This ring closes a rover's split wheel after the tyre has been slid on, and it is the wheel's outermost wall.

Measured from the end face of the rim:
- The rim is 101.6 mm across there, with a central boss of 72 mm that stands out by 5 mm.
- Six M5 threads, 14 deep, lie on a 90 mm circle, the first at 30°.
- The tyre's bead presses outward between 101.6 and 126 mm diameter, by air pressure and when the rover skids sideways.
- At 60° and 43.5 mm radius a tyre valve comes through. Its hexagon, 8 mm across flats, ends 5 mm above the face. Stones and kerbs knock against its stem.
- Wet, gritty ground.

Make it for four wheels a year.

I need a round ring that centres itself, holds the bead and guards the valve. It is turned from a slice of 6061 tube, which wastes less than bar, then drilled, engraved and anodised.

The 72.2 mm bore slips over the rim's boss with 0.1 mm all round, so the screws only clamp. The outside is 126 mm, to cover the bead. The plate is 4 mm thick, with a raised edge of 7 mm at the outside. An M5 × 16 screw then has 12 mm of thread in the rim.

The valve's hole is kept tight as well. The hexagon measures 9.24 mm over its corners and the hole 9.5, so a knock on the stem is taken by this ring after 0.13 mm of give, and the small M5 thread below is relieved.

The six screws also hold the ring against the tyre's air. If they are undone while the tyre is full, the ring can fly off, and a plain ring gives no warning of it. So the words DEFLATE FIRST are engraved in its face, 3 mm high and 0.3 mm deep, opposite the valve. They are about 33 mm long and lie between two screws, whose 9.5 mm heads leave 35.5 mm and don't cover them.

The model, in build123d:

```python
"""Rim face."""

from build123d import *

RIM_D = 126
RIM_T = 4
DISC_D = 72
RING_PCD = 90
RING_SCREWS = 6
VALVE_ANGLE = 60
VALVE_R = 43.5
VALVE_GUIDE = 9.5
WARNING = "DEFLATE FIRST"  # the screws hold the ring against the tyre's air
LETTER_H = 3
LETTER_DEPTH = 0.3
CLEAR = {3: 3.4, 4: 4.5, 5: 5.5, 6: 6.6, 8: 9}


def half_section(*corners):
    """Half the section of a round piece on XZ. A corner is (r, z), or (r, z, chamfer)."""
    with BuildSketch() as sketch:
        Polygon(*[c[:2] for c in corners], align=None)
        for r, z, size in (c for c in corners if len(c) == 3):
            chamfer(sketch.vertices().sort_by_distance((r, z))[0], size)
    return Plane.XZ * sketch.sketch


bore, r = DISC_D / 2 + 0.1, RIM_D / 2
with BuildPart() as part:
    revolve(half_section((bore, 0, 0.5), (r, 0, 1), (r, RIM_T + 3, 1.5), (r - 6, RIM_T + 3), (r - 10, RIM_T), (bore, RIM_T)), Axis.Z)
    with PolarLocations(RING_PCD / 2, RING_SCREWS, 30):
        Hole(CLEAR[5] / 2)
    with PolarLocations(VALVE_R, 1, VALVE_ANGLE):
        Hole(VALVE_GUIDE / 2)
    with BuildSketch(Plane.XY.offset(RIM_T)):
        with PolarLocations(RING_PCD / 2, 1, VALVE_ANGLE + 180):  # midway between two screws
            Text(WARNING, font_size=LETTER_H / 0.7, rotation=-90)  # capitals are about 0.7 of the font size
    extrude(amount=-LETTER_DEPTH, mode=Mode.SUBTRACT)

result = part.part
```
